The hub joins a turning platter to its bearing. Zero is the bearing's upper face; angles are from +x.

Below zero: the inner ring, 30 bore, 32.3 outside and 4 wide, of hardened stainless. A steel carrier presses on its lower face at -4.0. The carrier has a 9.98 pilot that rises to -0.2, and three M1.6 x 6 pan-head screws on a 16 circle at 30, 150 and 270 deg pull it up. These screws must squeeze the ring, and their heads must stay under the platter.

Above: the platter sits at 2.2, with a 9.98 pilot 2 long and six M1.6 screws on a 32 circle from 30 deg, entering 1.9. Its M2 payload holes go right through, at the corners of squares of 10, 15, 20, 25 and 30 with sides along x and y, and must vent below. A 2.5 x 10 pin at radius 8, 90 deg, clocks all three. A fixed ring with a 35.6 bore stands round you up to 1.9.

Loads: 20 N down, 59 N sideways, up to 113 mN m of drive, and 0.4 N m of tilt. Bake at 80 C, vacuum. 300 a year.

Platter and carrier must share the bearing's axis, so one 10 mm bore takes both pilots. It is ground true to the 30 mm seat.

The material is 420 stainless: aluminium would outgrow the bearing's bore by some 0.02 mm in the bake and load the balls. The blank is turned from bar, then milled and drilled.

The seat ends at -3.7, 0.3 short of the carrier, so the screws squeeze the ring instead of closing on the hub. The shoulder is 32 across and stays on the inner ring. Above it the flange widens to 35 for the platter screws, 0.3 clear of the fixed ring.

A ring-shaped pocket, 2.5 deep, hides the 1.3 high screw heads and leaves a 3.4 web under them. The platter's threads break through into the shoulder, so shoulder, seat and top are ground after tapping. The shoulder is held to ±0.04, since it sets the platter's height.

CAD program (CadQuery, mm):

```python
"""Hub. Runs in the bearing; its one bore centres the platter above and the carrier below.
Drawn at its height in the whole stage: the bearing's upper face, the brief's zero, is at z = 18.3"""

import cadquery as cq

HEIGHT = 23
SEAM_Z = 13.5
LEAD_IN = 0.3
BREAK = 0.2  # chamfer on small turned edges
M16 = 1.6
M16_CLEAR = 1.8
PIN_PRESS = 2.48
PLATTER_T = 2.5
PLATTER_Z = HEIGHT - PLATTER_T
PLATTER_PCD, PLATTER_SCREWS, PLATTER_SCREW_START = 32, 6, 30
PILOT_BORE = 10  # H7 in the hub
BEARING_BORE = 30
BEARING_W = 4
SHOULDER_T = 0.8  # thickness of the fixed ledge that the bearing's outer ring rests on
BEARING_Z = SEAM_Z + SHOULDER_T
BEARING_TOP = BEARING_Z + BEARING_W
CLAMP_D = 32
HUB_FLANGE_D = 35
HUB_FLANGE_Z = BEARING_TOP + 0.3
HUB_Z = BEARING_Z + 0.3  # short of the carrier, so that the screws squeeze even the narrowest ring
UNDERCUT_W, UNDERCUT_DEPTH = 0.9, 0.15
HUB_POCKET_ID, HUB_POCKET_OD, HUB_POCKET_Z = 12, 27.2, 18  # takes screw heads, vents the payload holes
ROTOR_PCD, CARRIER_SCREWS, CARRIER_SCREW_START = 16, 3, 30
CLOCK_ANGLE = 90


def level(z):
    """The workplane at height z."""
    return cq.Workplane("XY", origin=(0, 0, z))


bore, seat, shoulder, flange = PILOT_BORE / 2, BEARING_BORE / 2, CLAMP_D / 2, HUB_FLANGE_D / 2
section = [
    (bore + LEAD_IN, HUB_Z),
    (seat - LEAD_IN, HUB_Z),
    (seat, HUB_Z + LEAD_IN),
    (seat, BEARING_TOP - UNDERCUT_W),
    (seat - UNDERCUT_DEPTH, BEARING_TOP - UNDERCUT_W),
    (seat - UNDERCUT_DEPTH, BEARING_TOP),
    (shoulder, BEARING_TOP),
    (shoulder, HUB_FLANGE_Z),
    (flange, HUB_FLANGE_Z),
    (flange, PLATTER_Z - BREAK),
    (flange - BREAK, PLATTER_Z),
    (bore + LEAD_IN, PLATTER_Z),
    (bore, PLATTER_Z - LEAD_IN),
    (bore, HUB_Z + LEAD_IN),
]

hub = (
    cq.Workplane("XZ")
    .polyline(section)
    .close()
    .revolve(360, (0, 0, 0), (0, 1, 0))
    .copyWorkplane(level(PLATTER_Z))
    .circle(HUB_POCKET_OD / 2)
    .circle(HUB_POCKET_ID / 2)
    .cutBlind(HUB_POCKET_Z - PLATTER_Z)
)
hub = (
    hub.copyWorkplane(level(PLATTER_Z))
    .polarArray(PLATTER_PCD / 2, PLATTER_SCREW_START, 360, PLATTER_SCREWS)
    .hole(M16)
)
hub = (
    hub.copyWorkplane(level(PLATTER_Z))
    .polarArray(ROTOR_PCD / 2, CARRIER_SCREW_START, 360, CARRIER_SCREWS)
    .hole(M16_CLEAR)
)
hub = (
    hub.copyWorkplane(level(HUB_POCKET_Z))
    .polarArray(ROTOR_PCD / 2, CLOCK_ANGLE, 360, 1)
    .cskHole(PIN_PRESS, PIN_PRESS + 2 * LEAD_IN, 90)
)

result = hub
```
